We need the part that holds a motor's fixed stator on a hollow steel axle, inside a robot wheel. Measure z outward from the wheel's mounting face.

- Axle: an 18.04 mm knurl from z = 31.5 to 38.6, with a 20 mm shoulder at 31.5. A 3 mm pin stands out to radius 10 at z = 36.2, at 180°.
- Stator: 66 mm bore, z = 16.5 to 36.5, with a 5.4 mm round tab centred at radius 33.8, at 0°.
- Sensor board: lies at z = 41 on two M2.5 screws at radius 30.5, ±36°.
- Wires: three phase leads and eight sensor wires leave the axle at z = 27.8, at 0°. They must reach the outer side, and the phase leads go on over the stator's end.
- Turning parts: a hub of radius 21.5 reaches z = 23 from inboard, and a boss of radius 17 comes in to z = 39.8.

Peak torque is 14 N m, and the windings' heat should reach the axle. 1,000 a year.

The stator must stay centred in a small air gap, so both seats are turned in one chucking from 6061-T6, which also carries heat to the axle.

The part is a drum with a web. Its seat is 66.08 mm, a press fit in the laminations, and a 69 mm lip at z = 36.5 stops the stack. The 55 mm bore leaves the inboard turning hub 6 mm of radial room. The hub is bored 18 mm for the knurl and ends at z = 38.3, 1.5 mm short of the turning boss.

A 3.175 mm keyway takes the pin, and a round groove takes the stator's tab, so the stator's angle to the sensors is fixed.

Three arc windows, 12 mm wide, pass the wires through the 3.5 mm web. The spokes between them are 8 mm wide: 14 N m at radius 20 puts 233 N on each, or 8 MPa of shear. A 14 mm notch in the lip lets the phase leads out to the coils. The board's screws have 6 mm of thread.

CAD program (build123d, mm):

```python
"""Stator carrier."""

import math
from build123d import *

KNURL_D = 18
KNURL_Z = 31.5
KEYWAY_W = 3.175
KEYWAY_R = 9.8
TAB_R = 33.8
TAB_GROOVE = 5.556
PRESS = 0.04
STATOR_BORE_R = 33
STACK_Z = 16.5
STACK_L = 20
STACK_END = STACK_Z + STACK_L
CARRIER_IN_R, CARRIER_LIP_R, CARRIER_HUB_R, CARRIER_TOP, WEB_Z, HUB_END = 27.5, 34.5, 13.5, 41, (KNURL_Z, 35), 38.3
WINDOWS, WINDOW_R, WINDOW_W, WINDOW_ARC, WIRE_NOTCH, NOTCH_Z = 3, 20, 12, 60, 14, 36
SENSOR_SCREW_R, SENSOR_SCREW_ANGLE, SENSOR_TAP, SENSOR_DRILL = 30.5, 36, 6, 8
LOW = (Align.CENTER, Align.CENTER, Align.MIN)
HIGH = (Align.CENTER, Align.CENTER, Align.MAX)
CUT = Mode.SUBTRACT


def polar(r, angle):
    return r * math.cos(math.radians(angle)), r * math.sin(math.radians(angle))


def outline(points, plane=Plane.XZ):
    """A sketch of straight lines; on its own plane it is a half section (r, z) to revolve."""
    with BuildSketch(plane) as sketch:
        with BuildLine():
            Polyline(*points, close=True)
        make_face()
    return sketch.sketch


seat, bore = STATOR_BORE_R + PRESS, KNURL_D / 2
with BuildPart() as part:
    revolve(outline([(bore + 0.4, WEB_Z[0]), (CARRIER_IN_R, WEB_Z[0]), (CARRIER_IN_R, STACK_Z), (seat - 0.5, STACK_Z), (seat, STACK_Z + 1.5),
                     (seat, STACK_END), (CARRIER_LIP_R, STACK_END), (CARRIER_LIP_R, CARRIER_TOP), (CARRIER_IN_R, CARRIER_TOP), (CARRIER_IN_R, WEB_Z[1]), (CARRIER_HUB_R, WEB_Z[1]),
                     (CARRIER_HUB_R, HUB_END), (bore, HUB_END), (bore, WEB_Z[0] + 0.4)]), Axis.Z)
    with BuildSketch(Plane.XY.offset(KNURL_Z)):
        for k in range(WINDOWS):
            SlotArc(Edge.make_circle(WINDOW_R, start_angle=k * 360 / WINDOWS - WINDOW_ARC / 2, end_angle=k * 360 / WINDOWS + WINDOW_ARC / 2), WINDOW_W)
        with Locations((-KEYWAY_R / 2, 0)):
            SlotCenterToCenter(KEYWAY_R, KEYWAY_W)
    extrude(amount=HUB_END - KNURL_Z, mode=CUT)
    with Locations((TAB_R, 0, STACK_Z)):
        Cylinder(TAB_GROOVE / 2, STACK_L, align=LOW, mode=CUT)
    with Locations((CARRIER_LIP_R - 2, 0, NOTCH_Z)):
        Box(16, WIRE_NOTCH, CARRIER_TOP - NOTCH_Z, align=LOW, mode=CUT)
    with Locations([(*polar(SENSOR_SCREW_R, side * SENSOR_SCREW_ANGLE), CARRIER_TOP) for side in (1, -1)]):
        Cylinder(1.25, SENSOR_TAP, align=HIGH, mode=CUT)  # M2.5
        Cylinder(1.025, SENSOR_DRILL, align=HIGH, mode=CUT)

result = part.part
```
